- Two of these together clamp a brake rotor's slit hub on a 48 mm motor shaft. The joint must pass 276 Nm without slip.
- Datum: the shaft axis and the middle of the hub's groove.
- Groove: 55.97 mm diameter, 22.2 mm wide. The hub's bore is 48.03 mm, and its slit is 2 mm wide.
- It turns at up to 2,500 rpm, so a pair must be in balance.
- Springs stand round it from a radius of 54 mm.
- At assembly the brake's pressure plate, with a 102 mm bore, passes over the fitted pair.
- The fitter's hex key comes in from outside through two opposite holes, 20 mm wide. Their lines run square to the axis, in the middle plane of the groove, and pass it at 35 mm.
- Dry, inside a closed housing.
- 1,200 a year.

Two identical halves, each with one screw seat and one thread, balance each other, which a one-screw collar would not. So one piece in C45, milled from flat bar, serves for both.

The half has a 56 mm bore, a 100 mm outside and a width of 22 mm, and leaves 4 mm to the springs and 1 mm all round to the pressure plate's bore. A 2 mm gap between the halves lets them close.

The M10 screws lie 35 mm from the axis, in line with the key holes. At 30 kN each and a friction of 0.12, the pair holds about 2 × 0.12 × 30 × 48 = 346 Nm. Only 1.5 mm of steel remains between the screw's clearance hole and the bore, and 1.1 mm at the inner edge of the head's seat; the hub backs both. The head sits 12 mm from the joint in a 17 mm slot, inside the collar's outline. A 25 mm screw then has 12 mm of thread in the other half.

CAD program (FreeCAD, mm):

```python
"""Collar half. Drawn about the middle of its width. One end takes a screw's head, the other the thread of its mate's screw."""

import FreeCAD as App
import Part
from FreeCAD import Vector

PITCH = {2.5: 0.45, 3: 0.5, 4: 0.7, 5: 0.8, 6: 1, 8: 1.25, 10: 1.5, 14: 2, 16: 2}
CLEAR = {2.5: 2.7, 3: 3.4, 4: 4.5, 5: 5.5, 6: 6.6, 8: 9, 10: 11}
SINK = {4: 8, 5: 10, 6: 11, 8: 14, 10: 17}
RUN_OUT = 3  # pitches of drilled hole under a blind thread
ACCESS_X = 35
HUB_D = 56
SLIT = 2
CLAMP_D = 100
CLAMP_W = 22
CLAMP_SEAT = 12
CLAMP_THREAD = 18


def tapped(d, depth, position, direction):
    thread = Part.makeCylinder(d / 2, depth, position, direction)
    drilled = Part.makeCylinder((d - PITCH[d]) / 2, depth + RUN_OUT * PITCH[d], position, direction)
    return thread.fuse(drilled)


def collar():
    base = Vector(0, 0, -CLAMP_W / 2)
    ring = Part.makeCylinder(CLAMP_D / 2, CLAMP_W, base).cut(Part.makeCylinder(HUB_D / 2, CLAMP_W, base))
    below = Part.makeBox(2 * CLAMP_D, CLAMP_D, 2 * CLAMP_W, Vector(-CLAMP_D, SLIT / 2 - CLAMP_D, -CLAMP_W))
    return ring.cut(below)


def head_access():
    """Room for the screw's head, round on the inside and open to the outside."""
    r = SINK[10] / 2
    top = Vector(ACCESS_X, CLAMP_SEAT, r)
    bottom = Vector(ACCESS_X, CLAMP_SEAT, -r)
    arc = Part.Arc(top, Vector(ACCESS_X - r, CLAMP_SEAT, 0), bottom).toShape()
    sides = Part.makePolygon([
        bottom,
        Vector(ACCESS_X + CLAMP_D, CLAMP_SEAT, -r),
        Vector(ACCESS_X + CLAMP_D, CLAMP_SEAT, r),
        top,
    ])
    return Part.Face(Part.Wire([arc] + sides.Edges)).extrude(Vector(0, CLAMP_D, 0))


along_y = Vector(0, 1, 0)

part = collar()
part = part.cut(head_access())
part = part.cut(Part.makeCylinder(CLEAR[10] / 2, CLAMP_D / 2, Vector(ACCESS_X, 0, 0), along_y))
part = part.cut(tapped(10, CLAMP_THREAD, Vector(-ACCESS_X, SLIT / 2, 0), along_y))

result = part.removeSplitter()
Part.show(result)
```
